Lower cover of a toy quadcopter; it seats the battery and takes the force of the charging plug, up to 20 N either way. Floor is z 0, in mm. Positions (u, v) are from the centre, u forward; frame arms lie at ±45° and ±135°.
- Top shell: rim radius 19.4 at z 13.
- Frame: arms 8.4 wide, undersides z 11.2; ring radius 17.2 to 18.1 above z 11.2, notched 1.2 wide towards +v up to z 12.1; lugs at z 12.6 on the board screws.
- Screws, 1.4: four from below at radius 21.4 under the arms; three from above at (6.5, ±13.3), (−6.5, −13.3), tips z 7.8.
- Cell: 27.5 long (u) x 20.5 x 7.2, centred.
- USB-C socket: 8.94 x 3.16 at (0, −12.8), mouth down at z 5.2.
- Switch knob: 1.5 square at (0, 13.3), 2 travel along u, tip z 3.7.
The pressure sensor inside needs outside air, and the board's lights must show. Make 200,000 a year.

The charging plug sets the strongest load. Three bosses rise from the floor to the frame's lugs, two of them beside the socket. If those two share 20 N, each screw holds 10 N. Of its 4.8 mm in the boss, the lead-in takes 0.3 and the screw's point 1.1, which leaves 3.4 mm of full thread: about 15 mm² in shear, or 0.7 MPa. Ribs tie the bosses to the cell's walls.

The piece is a shallow PP bowl, injection moulded, with 0.7 mm walls and its underside at z 5.2, level with the socket's mouth. Four low walls seat the cell with 0.1 mm of play. Between socket and pouch the wall goes on to the cell's full height, so that the metal shell can't rub the pouch. A collar with a lead-in steadies the socket. At 15 mm along u it would run solid round the two bosses there, up to 2.5 mm thick on a 0.7 mm floor, so it would sink and might hide voids beside the screws. It is therefore 10.8 mm long: it still reaches 0.5 mm into each boss, and its thickest spot is about 1.6 mm. The cell's wall beside it has the same length. If that wall were 16 mm long, like the one opposite, a blade of mould steel only 0.5 mm thick and 4 mm high would stand between it and each boss. The third boss's tie is 1.2 mm thick, as 2 mm would sink too. Collar and tie are still thicker than the floor, so faint sinks may show on the underside.

Four ears reach out under the arms for the outer screws. A rib on the +v side enters the ring's notch; in any other position it stands against the ring. Ten slots, 2.4 x 1.2 mm, let air in to the sensor and light out, and a rounded slot clears the knob over its travel.

CAD program (FreeCAD, mm):

```python
"""Belly. z 0 is the ground on which the toy stands; x and y run along the frame's arms, so u points 45 degrees clockwise from x, seen from above."""

import math
import FreeCAD as App
import Part
from FreeCAD import Vector

ROTOR_R = 41.5
SEAM_Z = 13.0  # top shell on frame and belly
HEADING = -45
DRAFT = 1.0
SCREW_D = 1.4
PILOT_D, CLEAR_D, BOSS_D = 1.1, 1.6, 3.1
POD_SCREW_R = 21.4
CHEEK_X = 3.0
FIT = 0.1
ARM_PLAN = [(17.4, 4.25), (35.0, 2.45), (37.0, 2.6), (ROTOR_R - CHEEK_X + 0.2, 3.4)]  # radius, half width at the seam
ARM_Z = 11.2
RING_RO = 18.1
KEY_T, KEY_R, BELLY_KEY_TOP = 0.8, 17.2, 12.0  # a rib in the belly and one in the dome each find one notch in the ring
BELLY_WALL = 0.7
DOME_R, DOME_TOP = 20.6, 26.6
DOME_Z = DOME_TOP - DOME_R
POD_R = math.sqrt(DOME_R**2 - (SEAM_Z - DOME_Z) ** 2)
BELLY_Z, BELLY_TOP, BELLY_EDGE = 5.2, SEAM_Z - 0.2, 0.7  # a shadow gap under the dome
BELLY_EAR_D, BELLY_EAR_T = 3.4, 1.7
VENT_W, VENT_L, VENT_PITCH, VENT_COUNT, VENT_U = 1.2, 2.4, 2.6, 5, 16.2
CELL_RIB_L, CELL_STOP_L, CELL_RIB_T, CELL_RIB_H, BOSS_TIE_W = 16.0, 6.0, 0.8, 4.0, 1.2
COLLAR_L = 10.8  # reaches just into the two bosses beside the socket; a longer one would be solid round them, and sink
CELL_L, CELL_W, CELL_T = 27.5, 20.5, 7.2  # the largest sizes of a high-rate 702025 pouch with its protection board
MOUNT_U, MOUNT_V = 6.5, 13.3
BOARD_SCREWS = [(MOUNT_U, MOUNT_V), (MOUNT_U, -MOUNT_V), (-MOUNT_U, -MOUNT_V)]  # through board and frame into the belly, two beside the charging socket
LUG_Z = 12.6
SWITCH_AT = (0.0, MOUNT_V)
KNOB_W = 1.5
KNOB_TRAVEL = 2.0
USB_W = 8.94
USB_T = 3.16
CHARGE_AT = (0.0, -12.8)
NOSE = App.Placement(Vector(0, 0, 0), App.Rotation(Vector(0, 0, 1), HEADING))


def lean(height, angle=DRAFT):
    return height * math.tan(math.radians(angle))


def arm_half_width(r):
    (r0, w0), (r1, w1) = ARM_PLAN[:2]
    return w0 + (w1 - w0) * (r - r0) / (r1 - r0)


def line(a, b):
    return Part.LineSegment(Vector(*a, 0), Vector(*b, 0)).toShape()


def arc(a, b, c):
    return Part.Arc(Vector(*a, 0), Vector(*b, 0), Vector(*c, 0)).toShape()


def rectangle(inset, length, width):
    x, y = length / 2 - inset, width / 2 - inset
    return Part.makePolygon([Vector(-x, -y, 0), Vector(x, -y, 0), Vector(x, y, 0), Vector(-x, y, 0), Vector(-x, -y, 0)])


def slot(inset, length, width):
    x, r = (length - width) / 2, width / 2 - inset
    return Part.Wire([
        line((-x, -r), (x, -r)),
        arc((x, -r), (x + r, 0), (x, r)),
        line((x, r), (-x, r)),
        arc((-x, r), (-x - r, 0), (-x, -r)),
    ])


def rounded_rectangle(inset, length, width, radius):
    x, y, r = length / 2 - inset, width / 2 - inset, radius - inset
    k = r * (1 - math.sqrt(0.5))
    return Part.Wire([
        line((r - x, -y), (x - r, -y)),
        arc((x - r, -y), (x - k, k - y), (x, r - y)),
        line((x, r - y), (x, y - r)),
        arc((x, y - r), (x - k, y - k), (x - r, y)),
        line((x - r, y), (r - x, y)),
        arc((r - x, y), (k - x, y - k), (-x, y - r)),
        line((-x, y - r), (-x, r - y)),
        arc((-x, r - y), (k - x, k - y), (r - x, -y)),
    ])


def ear_outline(inset, radius):
    """Square where it enters the wall, rounded outside."""
    x0 = POD_R - BELLY_WALL / 2 + inset
    x1 = POD_SCREW_R + BELLY_EAR_D / 2 - inset
    y, r = BELLY_EAR_D / 2 - inset, radius - inset
    k = r * (1 - math.sqrt(0.5))
    return Part.Wire([
        line((x0, -y), (x1 - r, -y)),
        arc((x1 - r, -y), (x1 - k, k - y), (x1, r - y)),
        line((x1, r - y), (x1, y - r)),
        arc((x1, y - r), (x1 - k, y - k), (x1 - r, y)),
        line((x1 - r, y), (x0, y)),
        line((x0, y), (x0, -y)),
    ])


def tapered(outline, sizes, height, angle):
    """A prism from z 0 to height; a positive angle narrows it."""
    end = outline(lean(abs(height), angle), *sizes).translated(Vector(0, 0, height))
    return Part.makeLoft([outline(0, *sizes), end], True, True)


def place(shape, u, v, z):
    return shape.transformed((NOSE * App.Placement(Vector(u, v, z), App.Rotation())).toMatrix())


def four(shape):
    return [shape.rotated(Vector(0, 0, 0), Vector(0, 0, 1), angle) for angle in (0, 90, 180, 270)]


def make_belly():
    low, floor = POD_R - lean(SEAM_Z - BELLY_Z), BELLY_Z + BELLY_WALL
    outer = Part.makeCone(low, POD_R, BELLY_TOP - BELLY_Z, Vector(0, 0, BELLY_Z))
    outer = outer.makeFillet(BELLY_EDGE, [e for e in outer.Edges if e.BoundBox.ZMax < BELLY_Z + 0.1])
    inner = Part.makeCone(low - BELLY_WALL, POD_R - BELLY_WALL, BELLY_TOP - floor, Vector(0, 0, floor))
    inner = inner.makeFillet(BELLY_EDGE / 2, [e for e in inner.Edges if e.BoundBox.ZMax < floor + 0.1])
    belly = outer.cut(inner)

    # a notch for each arm, and an ear under it
    notch_w = 2 * (arm_half_width(RING_RO) + FIT)
    belly = belly.cut(four(Part.makeBox(4, notch_w, 3, Vector(POD_R - 2, -notch_w / 2, ARM_Z))))
    ear = tapered(ear_outline, (1.2,), -BELLY_EAR_T, 2 * DRAFT).translated(Vector(0, 0, ARM_Z))
    belly = belly.multiFuse(four(ear)).removeSplitter()
    belly = belly.cut(four(Part.makeCylinder(CLEAR_D / 2, SEAM_Z, Vector(POD_SCREW_R, 0, 0))))

    # four walls seat the cell; one of them is part of the collar that steadies the charging socket, and a tie leads to the third boss
    wall_v = (CELL_W + CELL_RIB_T) / 2 + FIT
    stop_u = (CELL_L + CELL_RIB_T) / 2 + FIT
    rib = tapered(rectangle, (CELL_RIB_L, CELL_RIB_T), CELL_RIB_H, DRAFT * 0.6)
    stop = tapered(rectangle, (CELL_RIB_T, CELL_STOP_L), CELL_RIB_H, DRAFT * 0.6)
    belly = belly.multiFuse([
        place(rib, 0, wall_v, floor),
        place(stop, -stop_u, 0, floor),
        place(stop, stop_u, 0, floor),
    ]).removeSplitter()
    collar_w = -CHARGE_AT[1] - wall_v + USB_T / 2 + FIT + 1.5 * CELL_RIB_T
    collar = tapered(rectangle, (COLLAR_L, collar_w), CELL_RIB_H, DRAFT * 0.6)
    tie = tapered(rectangle, (BOSS_TIE_W, MOUNT_V - wall_v), CELL_RIB_H, DRAFT * 0.6)
    belly = belly.multiFuse([
        place(collar, 0, CELL_RIB_T / 2 - wall_v - collar_w / 2, floor),
        place(tie, MOUNT_U, (wall_v + MOUNT_V) / 2, floor),
    ]).removeSplitter()

    # three bosses take the board's screws, and with them the push and pull of the charging plug
    boss = Part.makeCone(BOSS_D / 2 + 0.1, BOSS_D / 2, LUG_Z - floor)
    pilot = Part.makeCylinder(PILOT_D / 2, LUG_Z - floor - 0.5)
    lead_in = Part.makeCone(PILOT_D / 2, SCREW_D / 2, 0.3)
    belly = belly.multiFuse([place(boss, u, v, floor) for u, v in BOARD_SCREWS]).removeSplitter()
    belly = belly.cut([place(pilot, u, v, floor + 0.5) for u, v in BOARD_SCREWS])
    belly = belly.cut([place(lead_in, u, v, LUG_Z - 0.3) for u, v in BOARD_SCREWS])

    # key: in any other position it stands against the frame's ring
    key_l = low - BELLY_WALL / 4 - KEY_R
    key = tapered(rectangle, (KEY_T, key_l), BELLY_KEY_TOP - floor, DRAFT * 0.6)
    belly = belly.fuse(place(key, 0, KEY_R + key_l / 2, floor)).removeSplitter()

    # vents for the pressure sensor and the lights, and the switch's slot
    vent = tapered(slot, (VENT_L, VENT_W), BELLY_WALL, -2 * DRAFT)
    openings = [
        place(vent, u, (i - (VENT_COUNT - 1) / 2) * VENT_PITCH, BELLY_Z)
        for u in (-VENT_U, VENT_U)
        for i in range(VENT_COUNT)
    ]
    switch = tapered(rounded_rectangle, (KNOB_W + KNOB_TRAVEL + 2, KNOB_W + 1, 0.5), BELLY_WALL, -2 * DRAFT)
    openings.append(place(switch, *SWITCH_AT, BELLY_Z))
    belly = belly.cut(openings)

    # the charging socket's opening, with a lead-in from above
    socket = tapered(slot, (USB_W + 2 * FIT, USB_T + 2 * FIT), BELLY_WALL + CELL_RIB_H, -DRAFT * 0.6)
    belly = belly.cut(place(socket, *CHARGE_AT, BELLY_Z))
    funnel = tapered(slot, (USB_W + 2 * FIT + 0.6, USB_T + 2 * FIT + 0.6), -0.6, 30)
    belly = belly.cut(place(funnel, *CHARGE_AT, floor + CELL_RIB_H))

    # between socket and pouch the wall goes on to the cell's full height
    wall = tapered(rectangle, (USB_W, CELL_RIB_T - FIT / 2), CELL_T, DRAFT * 0.6)
    return belly.fuse(place(wall, 0, FIT / 4 - wall_v, floor)).removeSplitter()


result = make_belly()
Part.show(result)
```
